At the wheel end of a drive shaft, torque passes from the shaft through six balls to an outer bell. This piece drives the balls. Positions are from the joint's centre, plus toward the wheel.

- Shaft: 40/80 spline to ANSI B92.1, 37 teeth, 24.13 mm across; no lash allowed.
- Seat on the shaft: a wire ring at -8 mm, 1.6 mm wire, 25.7 mm outside.
- Latch: a wire ring at +10.6 mm, 1.6 mm wire, 24.4 mm outside, which may hang 1 mm off centre. It must squeeze in on fitting, and again under a sharp blow.
- Balls: 17 mm, on a 52.3 mm circle. The bell's tracks are arcs centred at -2.85 mm.
- Cage: 49.2 mm spherical inside, entered through a 47.6 mm mouth.
- 1,200 N m; the joint bends 40 degrees.
- 200,000 a year.

To steer the balls into the halfway plane, these tracks must mirror the bell's, so their arcs are centred at +2.85 mm. Each is a pointed arch that a ball touches 40 degrees from its floor. Each ball's 7.6 kN round the circle then becomes 7.6/sin 40° = 11.9 kN at the contact.

That calls for a deep hard case: 16MnCr5, cold forged as a ring, tracks milled, spline broached, carburised, then sphere and tracks ground. The 49.1 mm sphere turns in the cage with 0.1 mm of play. With its tracks facing sideways it measures about 46 mm, and so passes the mouth edgewise.

The bore opens to 26 mm at the front in a 30 degree chamfer, which picks up the hanging latch ring and then rests on the seat ring. It leaves only about 1 mm of steel under the tracks at that face. At the back a wall leaning 28 degrees lets a blow squeeze the latch in again.

The part in FreeCAD (millimetres):

```python
"""Inner race."""

import math
import FreeCAD as App
import Part
from FreeCAD import Vector

SHAFT_SPLINE = (40, 37)  # 40/80
FLANK, ADDENDUM, DEDENDUM = 30, 0.5, 0.675  # the standard's pressure angle, and its depths in modules
TOOTH_PLAY = 0.03  # comes off the width of a tooth
HUB_GRIP = 0.01  # the race's gaps are so much narrower than the shaft's teeth: a light press without lash
BALL_D, BALL_CIRCLE, BALLS, BALL_PLAY = 17, 52.3, 6, 0.02
ARCH_R, CONTACT, TRACK_OFFSET = 8.9, 40, 2.85  # a track is a pointed arch, which a ball touches so many degrees from its floor
RACE_SPHERE = 49.1
RACE_FRONT = -8
RACE_BACK = 12
LEAD_D, LEAD_ANGLE = 26, 30  # the race's chamfer picks up the hanging snap ring, and then seats on a circlip
RECESS_D, RECESS_Z, RELEASE = 25, 10.2, 28  # the wall behind the snap ring leans, so that a blow squeezes the ring in again
TRACK_R = math.hypot(BALL_CIRCLE / 2, TRACK_OFFSET)


def spline_d(spline, modules=0):
    """The diameter so many modules above the pitch circle."""
    pitch, teeth = spline
    return 25.4 / pitch * (teeth + 2 * modules)


def involute(degrees):
    return math.tan(math.radians(degrees)) - math.radians(degrees)


def half_tooth(spline, d, thinner=TOOTH_PLAY):
    """Half the angle, in radians, that a tooth spans at a diameter."""
    roll = math.degrees(math.acos(spline_d(spline) * math.cos(math.radians(FLANK)) / d))
    return math.pi / 2 / spline[1] - thinner / spline_d(spline) + involute(FLANK) - involute(roll)


def spline_flanks(spline, hub=False):
    """Three points on each involute flank, of a shaft or of the hub that it fits."""
    diameters = [spline_d(spline, k) for k in ((-ADDENDUM, 0, DEDENDUM) if hub else (-DEDENDUM, 0, ADDENDUM))]
    flanks = []
    for k in range(spline[1]):
        for side in (-1, 1):
            flank = []
            for d in diameters[::-side]:
                angle = 2 * math.pi * (k + 0.5) / spline[1] + side * half_tooth(spline, d, TOOTH_PLAY + hub * HUB_GRIP)
                flank.append(Vector(d / 2 * math.cos(angle), d / 2 * math.sin(angle), 0))
            flanks.append(flank)
    return flanks


def hub_section():
    flanks = spline_flanks(SHAFT_SPLINE, hub=True)
    edges = []
    for flank, following in zip(flanks, flanks[1:] + flanks[:1]):
        edges.append(Part.Arc(*flank).toShape())
        edges.append(Part.LineSegment(flank[-1], following[0]).toShape())
    return Part.Face(Part.Wire(edges))


def lens(radius, x, shift):
    """What two circles share that are struck from (x, shift) and (x, -shift)."""
    half = math.sqrt(radius**2 - shift**2)
    left, right = Vector(x - half, 0, 0), Vector(x + half, 0, 0)
    return Part.Face(Part.Wire([
        Part.Arc(left, Vector(x, shift - radius, 0), right).toShape(),
        Part.Arc(right, Vector(x, radius - shift, 0), left).toShape(),
    ]))


def arch_centres(side):
    """Where the two flanks of a track are struck from: (radius of their path, shift to either side). Side is +1 in the bell, -1 in the race."""
    shift = ARCH_R - BALL_D / 2 - BALL_PLAY
    contact = math.radians(CONTACT)
    return TRACK_R - side * shift * math.cos(contact), shift * math.sin(contact)


def ball_track(side, start, end):
    """A track on its offset arc, between two angles from its crest toward +z."""
    track = lens(ARCH_R, *arch_centres(side)).revolve(Vector(0, 0, 0), Vector(0, 1, 0), end - start)
    track = track.rotated(Vector(0, 0, 0), Vector(0, 1, 0), -end)
    return track.translated(Vector(0, 0, -side * TRACK_OFFSET))


PILOT_R = spline_d(SHAFT_SPLINE, -ADDENDUM) / 2 - 0.1  # the bore that the spline broach follows


def race_bore():
    """From the front face to the back: the chamfer, the bore, and the recess for the snap ring."""
    lead, recess = LEAD_D / 2, RECESS_D / 2
    return [(lead, RACE_FRONT), (PILOT_R, RACE_FRONT + (lead - PILOT_R) / math.tan(math.radians(LEAD_ANGLE))),
            (PILOT_R, RECESS_Z - (recess - PILOT_R) * math.tan(math.radians(RELEASE))), (recess, RECESS_Z), (recess, RACE_BACK)]


race = Part.makeSphere(RACE_SPHERE / 2).common(
    Part.makeCylinder(RACE_SPHERE, RACE_BACK - RACE_FRONT, Vector(0, 0, RACE_FRONT))
)

track = ball_track(-1, -45, 45)
for k in range(BALLS):
    race = race.cut(track.rotated(Vector(0, 0, 0), Vector(0, 0, 1), 360 / BALLS * k))

profile = [(0, RACE_FRONT), *race_bore(), (0, RACE_BACK), (0, RACE_FRONT)]
bore = Part.Face(Part.makePolygon([Vector(x, 0, z) for x, z in profile])).revolve(
    Vector(0, 0, 0), Vector(0, 0, 1), 360
)
spline = hub_section().translated(Vector(0, 0, -RACE_SPHERE)).extrude(Vector(0, 0, 2 * RACE_SPHERE))
race = race.cut(bore).cut(spline)

result = race
Part.show(result)
```
